Inside a vehicle's display head, one part must carry a laser scanner above and three small sensors in front, whether or not the head's covers are on. x is across, y forward from the mast's axis, z up from the head's underside.

- Two steel uprights will be welded beneath it: x 50 to 53 on both sides, y -8 to 8, tops at z 171.7.
- The scanner, 0.38 kg, stands on a stem with a 15 mm spigot, welded in on the axis. Two of its M3 screws are driven from below, at (19, 0) and (-9.5, 16.5).
- The sensors lie against a face at y 34 and need M3 threads at z 162, x ±25, ±42 and ±92.
- The covers need M3 threads at x ±64, y ±8, under a ceiling at z 174.7. The room is 194 mm wide.

Allow for a 100 N knock on the scanner, 49 mm above your top face. 200 a year.

Scanner and sensors must keep their aim when the covers come off, so one stiff steel piece holds them all. I laser cut it from 3 mm S235, which takes M3 threads directly and welds to the uprights and stem.

The plate is 191 mm wide, spans y -13 to 24, and has its top at z 174.7 to support the covers. At the front, four fingers bend down, with their faces at y 34. They stand at x 19 to 48 and 86 to 95.5 on both sides, so they hold all six sensor threads and leave the sensors' bodies free between them.

A sideways knock of 100 N gives 4.9 Nm, half of it to each side. Beside the 15.3 mm spigot hole 21.7 mm of width remains, with 32.6 mm³: 75 MPa.

Two 6 mm holes let a screwdriver reach the scanner's screws from below. The plate is coated after welding.

The part in build123d (millimetres):

```python
"""Crown plate. Welded on its two legs. It carries the scanner's stem and the brow's sensors whether the covers are on or off, and holds their tops."""

from collections import namedtuple
from math import cos, radians, sin, tan
from build123d import *

SKIN = 2
HOLDER_T = 10
EAR_X = 25
EAR_T = 2
HEAD_H = 178
HEAD_WALL = 3
BROW_Y = 48
BROW_SENSOR_Z, BROW_SONAR_X = 162, 67
DRAFT = 0.5
SLOPE = tan(radians(DRAFT))
CROWN_SCREW = (64, 8)
CROWN_W, CROWN_Y, CROWN_T = 191, (-13, 24), 3
FINGERS, FINGER_DROP = [(19, 48), (86, CROWN_W / 2)], 6  # bent down from the crown, between and beside the brow's sensors
STEM_SPIGOT = (15, 5)
STEM_PCD = 38
X, Y, Z = Vector(1, 0, 0), Vector(0, 1, 0), Vector(0, 0, 1)
SIDES = (1, -1)
ON_BASE = (Align.CENTER, Align.CENTER, Align.MIN)
CUT = Mode.SUBTRACT
Drill = namedtuple("Drill", "at along d depth kind sink", defaults=("plain", 0))


def seat(at, out):
    """A place on a face whose normal is out."""
    out = Vector(out).normalized()
    return Location(Plane(origin=at, x_dir=X if abs(out.Z) > 0.999 else Z.cross(out), z_dir=out))


def circle_of(count, pcd, start=0):
    return [(pcd / 2 * cos(a), pcd / 2 * sin(a)) for a in (radians(start + k * 360 / count) for k in range(count))]


def both(half):
    return -half, half


def peg(d, zs, places=((0, 0),), plane=Plane.XY, mode=Mode.ADD):
    with Locations(*[plane.location * Pos(x, y, min(zs)) for x, y in places]):
        Cylinder(d / 2, abs(zs[1] - zs[0]), align=ON_BASE, mode=mode)


def slab(w, h, r, zs, places=((0, 0),), plane=Plane.XY, mode=Mode.ADD):
    """A rectangle with round corners, extruded; r of half its height makes a slot."""
    with BuildSketch(plane.offset(zs[0])) as outline:
        with Locations(*places):
            SlotOverall(w, h) if r == h / 2 else RectangleRounded(w, h, r)
    extrude(outline.sketch, zs[1] - zs[0], dir=plane.z_dir, mode=mode)


def turned(*profile, plane=Plane.XY, mode=Mode.ADD):
    """A revolve of the closed profile [(diameter, z), ...] about the plane's normal."""
    with BuildSketch(Plane(plane.origin, plane.x_dir, -plane.y_dir)) as section:
        Polygon(*[(d / 2, z) for d, z in profile], align=None)
    revolve(section.sketch, Axis(plane.origin, plane.z_dir), mode=mode)


def holes(kind, d, depth, along, places, sink=0):
    return [Drill(Vector(p), Vector(along), d, depth, kind, sink) for p in places]


def drill(drills):
    """Plain, tapped, reamed and countersunk holes; a blind one ends in the drill's point."""
    for h in drills:
        mouth = [(h.sink, 0), (h.d, (h.sink - h.d) / 2)] if h.sink else [(h.d, 0)]
        tip = h.depth + 0.3 * h.d * ("blind" in h.kind)
        turned((0, 0), *mouth, (h.d, h.depth), (0, tip), plane=Plane(seat(h.at, h.along)), mode=CUT)


def bent_strip(points, t):
    """The section of a sheet folded along a middle line, with an inside radius of one thickness."""
    with BuildLine() as middle:
        FilletPolyline(*points, radius=1.5 * t)
    one_face = Wire(middle.line.edges()).offset_2d(t / 2, side=Side.LEFT, closed=False)
    both_faces = Wire(middle.line.edges()).offset_2d(t / 2, side=Side.RIGHT, closed=False)
    ends = [(a, min((both_faces @ 0, both_faces @ 1), key=lambda b: (b - a).length)) for a in (one_face @ 0, one_face @ 1)]
    return Face(Wire([*one_face.edges(), *both_faces.edges(), *(Edge.make_line(a, b) for a, b in ends)]))


def fold(plane, points, t, span):
    """A folded strip drawn on the plane, over the span along its normal."""
    extrude(plane.offset(span[0]) * bent_strip(points, t), span[1] - span[0], dir=plane.z_dir)


EARS = [(s * EAR_X, 0) for s in SIDES]
FINGER_Y = BROW_Y - SKIN - HOLDER_T - EAR_T  # the face that the brow's sensors lie on
CROWN_Z = round(HEAD_H - HEAD_WALL - FINGER_Y * SLOPE, 1)
CROWN_SCREWS = [(s * CROWN_SCREW[0], y) for y in both(CROWN_SCREW[1]) for s in SIDES]
CROWN_HOLES = holes("tap", 3, CROWN_T, -Z, [(*p, CROWN_Z) for p in CROWN_SCREWS])
CROWN_HOLES += holes("tap", 3, CROWN_T, -Y, [(x + ear, FINGER_Y, BROW_SENSOR_Z) for x in (-BROW_SONAR_X, 0, BROW_SONAR_X) for ear, _ in EARS])
TURRET_SCREWS = circle_of(3, STEM_PCD)

through, y, z = (CROWN_Z - CROWN_T, CROWN_Z), FINGER_Y - CROWN_T / 2, CROWN_Z - CROWN_T / 2
with BuildPart() as plate:
    slab(CROWN_W, CROWN_Y[1] - CROWN_Y[0], 3, through, [(0, sum(CROWN_Y) / 2)])
    for span in (sorted((s * a, s * b)) for a, b in FINGERS for s in SIDES):
        fold(Plane.YZ, [(0, z), (y, z), (y, BROW_SENSOR_Z - FINGER_DROP)], CROWN_T, span)
    peg(STEM_SPIGOT[0] + 0.3, through, mode=CUT)
    peg(6, through, TURRET_SCREWS[:2], mode=CUT)  # for the driver
    drill(CROWN_HOLES)

result = plate.part
```
